Between a robot vacuum's dust bin and its blower, a duct must turn the air from level to straight down. The datum is the centre of the blower's inlet, on its flat top plate; x points away from the bin. The inlet is 26 mm across, and the plate reaches from x -32.8 to 32 and 33 mm to each side, with holes for 1.7 mm screws at (-27, ±30). A foam seal round a window of 46 x 9 mm, centred 6 mm above the plate, presses on the duct's end at x -32.8. A deck lies 15 mm above the plate. The duct works at 22 kPa below the room's pressure in dry, dusty air. We need 100,000 a year.

A box that is open below is enough, as the blower's plate makes the fourth wall. I mould it in ABS, which is cheap and stiff enough here.

The hood is 48.8 x 53 mm and 14.7 mm high, so it spans from the seal's face to past the inlet and clears the deck by 0.3 mm. Walls and roof are 1.6 mm. Suction loads the roof with 0.022 MPa. The window leaves its front edge little support, so I count that edge as free and the other three as hinged; over a width of 50 mm, that gives at most 0.67 x 0.022 x 50² / 1.6² = 14 MPa, and ABS yields at about 40 MPa.

Two ears, 1.4 mm thick, share the blower's front screws. The far end has none, as suction pulls the hood onto the plate when it matters. The window faces sideways, so one slide forms it; everything else leaves the mould upward or downward.

CAD program (CadQuery, mm):

```python
"""Fan duct, in the robot's coordinates: the brief's datum, the centre of the blower's inlet on its top plate, lies at (126, 0, 57)."""

import math
import cadquery as cq

THIN = 1.6
DRAFT = 0.6
DECK = 72
BIN = (36, 90, -40, 40)
CLEAR = {1.7: 1.9, 2.2: 2.5, 2.9: 3.2}
AIR_OUT = (0, 63, 46, 9)
FAN_FACE = 93.2
BLOWER_X, BLOWER_TOP, BLOWER_SCREWS = 126, 57, [(99, -30), (99, 30), (154, -27)]


def block(x0, x1, y0, y1, r, z0, z1):
    """A rounded rectangle extruded from z0 up to z1, narrowing by its draft on the way."""
    profile = cq.Sketch().rect(x1 - x0, y1 - y0).vertices().fillet(r)
    return (
        cq.Workplane("XY", origin=((x0 + x1) / 2, (y0 + y1) / 2, z0))
        .placeSketch(profile)
        .extrude(z1 - z0, taper=DRAFT)
    )


def duct_mouth():
    return (
        cq.Workplane("XY")
        .box(7, AIR_OUT[2], AIR_OUT[3])
        .edges("|X")
        .fillet(3)
        .translate((BIN[1] + 3.5, AIR_OUT[0], AIR_OUT[1]))
    )


window = True

hood = block(FAN_FACE, BLOWER_X + 16, -26.5, 26.5, 2, BLOWER_TOP, DECK - 0.3)
cavity = block(
    FAN_FACE + THIN, BLOWER_X + 16 - THIN, -26.5 + THIN, 26.5 - THIN, 0.4,
    BLOWER_TOP, DECK - 0.3 - THIN,
)
ears = (
    cq.Workplane("XY", origin=(0, 0, BLOWER_TOP))
    .pushPoints([(x, y - math.copysign(0.5, y)) for x, y in BLOWER_SCREWS[:2]])
    .rect(6, 7)
    .extrude(1.4)
)
screw_holes = (
    cq.Workplane("XY", origin=(0, 0, BLOWER_TOP))
    .pushPoints(BLOWER_SCREWS[:2])
    .circle(CLEAR[1.7] / 2)
    .extrude(DECK - BLOWER_TOP)
)

duct = hood.union(ears).cut(cavity).cut(screw_holes)
if window:
    duct = duct.cut(duct_mouth())

result = duct
```
